- Anchors one end of a small brass chain that keeps a lens cap with its telescope. Each telescope needs two, 1,000 a year.
- One stands on the cap, whose floor is 1.5 mm thick; the other on a collar 47.5 mm across with a 2 mm wall. Nothing may stick through on the inside of either.
- Datum: the surface it stands on.
- The last chain link is a loop of 1.5 mm wire, 5.1 mm inside. It must hook in and swing freely.
- The worst pull is about 35 N, at which the chain's own links open.
- Fingers brush past it whenever the cap is handled, indoors.

I turn a small post from C360 rod, 5 mm across and 5.5 mm high, and drill it crosswise. The hole is 3 mm, twice the wire, so the link swings freely. Its centre is 3 mm up, which leaves 1.5 mm of brass below it and 1 mm above.

The peg below it has 4.5 mm², so a straight pull of 35 N puts roughly 8 MPa on it. The thin bridge over the hole is the weaker place, and its hold at 35 N is to be tested.

The top is rounded by 2.4 mm, almost to a dome, because fingers pass over it.

A peg 2.4 mm across and 1.5 mm long goes into a drilled hole and is soldered. That length ends flush with the inside of the cap's floor and stays within the collar's 2 mm wall, so one eye serves both places. Tumbling takes the burrs off the cross hole before the eye is soldered in, polished and lacquered.

The model, in FreeCAD:

```python
"""Chain eye."""

import FreeCAD as App
import Part
from FreeCAD import Vector

SOLDER = 0.1
CAP_FLOOR = 1.5
EYE_D, EYE_H, EYE_HOLE, EYE_HOLE_AT, EYE_PEG, EYE_R = 5, 5.5, 3, 3, 2.5, 2.4

eye = Part.makeCylinder(EYE_D / 2, EYE_H)
top_edges = [e for e in eye.Edges if e.BoundBox.ZMin > EYE_H - 0.01]
eye = eye.makeFillet(EYE_R, top_edges)
peg = Part.makeCylinder((EYE_PEG - SOLDER) / 2, CAP_FLOOR, Vector(0, 0, -CAP_FLOOR))

# A hole along y
cross_hole = Part.makeCylinder(
    EYE_HOLE / 2, 2 * EYE_D, Vector(0, -EYE_D, EYE_HOLE_AT), Vector(0, 1, 0)
)

result = eye.fuse(peg).cut(cross_hole)
Part.show(result)
```
